- Keeps an aluminium piston from rubbing on the stainless barrel of an air cylinder.
- Piston: 15.5 mm in diameter, with a groove 2.3 mm wide and a 13.8 mm root near its rear face. The piston is one piece, so the ring must pass over a 15.5 mm land.
- Barrel: 16 mm bore, smooth, greased once for life.
- Motion: 100 mm strokes at up to 500 mm/s.
- Load: about 0.5 N from the overhanging rod when fully out, plus slight misalignment. The machine guides the payload.
- It need not seal; air may pass.
- 5 to 60 °C.
- 20,000 a year.

Light load, long travel and one greasing suit acetal, which slides well on stainless steel. At this volume a small injection mould gives the ring in one shot.

The inside is 13.8 mm, the same as the groove's root, so the ring adds no play there. The outside is 15.8 mm. It runs with 0.1 mm to the bore on each side, and when it touches, the piston still has 0.15 mm of clearance.

A 1 mm gap lets the ring spring over the 15.5 mm land. Opening it that far bends the 1 mm thick section by about 0.7 per cent on average, which acetal recovers from. In service the gap also takes up expansion at 60 °C.

The width is 2.1 mm in a 2.3 mm groove, so the ring can settle and creep round without binding.

The part in build123d (millimetres):

```python
"""Wear ring. Origin: its middle. The gap lets it spring over the piston."""

from build123d import *

BORE = 16
WEAR_ROOT_D = 13.8
WEAR_D, WEAR_W, WEAR_GAP = BORE - 0.2, 2.1, 1

with BuildPart() as ring:
    with BuildSketch():
        Circle(WEAR_D / 2)
        Circle(WEAR_ROOT_D / 2, mode=Mode.SUBTRACT)
        Rectangle(WEAR_D, WEAR_GAP, align=(Align.MAX, Align.CENTER), mode=Mode.SUBTRACT)
    extrude(amount=WEAR_W / 2, both=True)

result = ring.part
```
